An air cylinder is clamped to a bracket at each end by a nut on its threaded boss; with 300 cylinders a year that makes 600 nuts. From the bracket's outer face the boss projects 10 mm, threaded M26 x 1.5, in aluminium. The bracket's hole is 26.3 mm, so the nut must bear outside that.

At one end the bracket's own sole runs past the nut 25 mm from the axis, and a spanner has to fit between. The nut passes up to 804 N along the axis and must stay tight under repeated stops, with oil and coolant around it.

Thread, faces and chamfers are all turning work, so I start from hexagon bar in free-cutting 11SMnPb30 and nickel plate the finished nut.

The hexagon is 32 mm across flats. Its faces are chamfered to a circle of 31.4 mm, which leaves a bearing ring 2.5 mm wide outside the 26.3 mm hole. The corners reach 18.5 mm from the axis, so 6.5 mm is left above the sole for the spanner.

A thickness of 8 mm gives over five turns of thread. The boss is aluminium, and a thin nut would load its first turns hard whenever a fitter tightens it. It also leaves 2 mm of the boss showing, so the thread is always fully used. Both faces have the same 30° chamfer, so the nut can go on either way round.

The part in FreeCAD (millimetres):

```python
"""Mounting nut."""

import math
import FreeCAD as App
import Part
from FreeCAD import Vector

BOSS_M = 26
NUT_AF = 32
NUT_T = 8


def outline(points):
    """A closed face through the points; for a piece turned about the x axis they are (x, radius)."""
    corners = [Vector(x, y, 0) for x, y in points]
    return Part.Face(Part.makePolygon(corners + corners[:1]))


def nut_section(af, thickness):
    """The turned faces of a hexagon nut, with their 30 degree chamfers."""
    face, corner = af / 2 - 0.3, af / math.sqrt(3) + 0.2
    drop = (corner - face) * math.tan(math.radians(30))
    return [(0, face), (drop, corner), (thickness - drop, corner), (thickness, face)]


af = NUT_AF
thickness = NUT_T
thread = BOSS_M

# Hexagon across the x axis, with a corner on +y
radius = af / math.sqrt(3)
angles = [math.radians(60 * i) for i in range(6)]
corners = [Vector(0, radius * math.cos(a), radius * math.sin(a)) for a in angles]
hexagon = Part.Face(Part.makePolygon(corners + corners[:1])).extrude(Vector(thickness, 0, 0))

# Turned ring: thread bore inside, chamfers outside
profile = outline([(0, thread / 2), (thickness, thread / 2), *reversed(nut_section(af, thickness))])
turned = profile.revolve(Vector(0, 0, 0), Vector(1, 0, 0), 360)

nut = hexagon.common(turned)

result = nut
Part.show(result)
```
